A screwed lid closes a valve bore in a PTFE pump body. This ring seals the lid's nose against the bore.

- Room for the ring, from the floor of the socket: bore 40 mm, nose 37.4 mm, height 4.3 mm. The floor reaches inward to 36 mm.
- The nose enters axially while turning, with a tapered tip 1 mm long.
- The lid stops on its own shoulder, so its thread puts no dependable load on the ring.
- Holds 4.1 bar of acid, base or peroxide when cold, and 2 bar at 100 °C.
- No metal or rubber may touch the liquid.
- Quantity: 1,000 a year.

Rubber is ruled out, and PTFE resists all the liquids but creeps. The ring therefore has to seal by being shut in, not by thread load.

It is a plain band with an outside diameter of 40 mm, to fit the bore, and a wall of 1.5 mm. The gap between bore and nose is 1.3 mm, so the nose grips the wall by 0.2 mm, or 13%, all round. Creep has little room to relieve that, because bore and nose enclose the band on both sides.

The length is 4 mm in a room of 4.3 mm. The grip lengthens the band by up to 0.6 mm. The spare 0.3 mm takes half of that, and the clearances at the nose's tip and thread take the rest. A plain section is turned and parted off from bar, with no mould.

CAD program (build123d, mm):

```python
"""Plug seal."""

from build123d import *

M42 = (42, 2)
SEAL_T = 1.5
SEAL_L = 4


def turned(*corners):
    """A round piece about Z from the corners (diameter, z) or (diameter, z, fillet) of its section."""
    with BuildPart() as piece:
        with BuildSketch(Plane.XZ) as half:
            Polygon(*[(c[0] / 2, c[1]) for c in corners], align=None)
            for d, z, r in (c for c in corners if len(c) == 3):
                fillet(half.vertices().sort_by_distance((d / 2, z, 0))[0], r)
        revolve(axis=Axis.Z)
    return piece.part


def ring(outside, bore, length):
    return turned((bore, 0), (outside, 0), (outside, length), (bore, length))


thread = M42

d = thread[0] - thread[1]

result = ring(d, d - 2 * SEAL_T, SEAL_L)
```
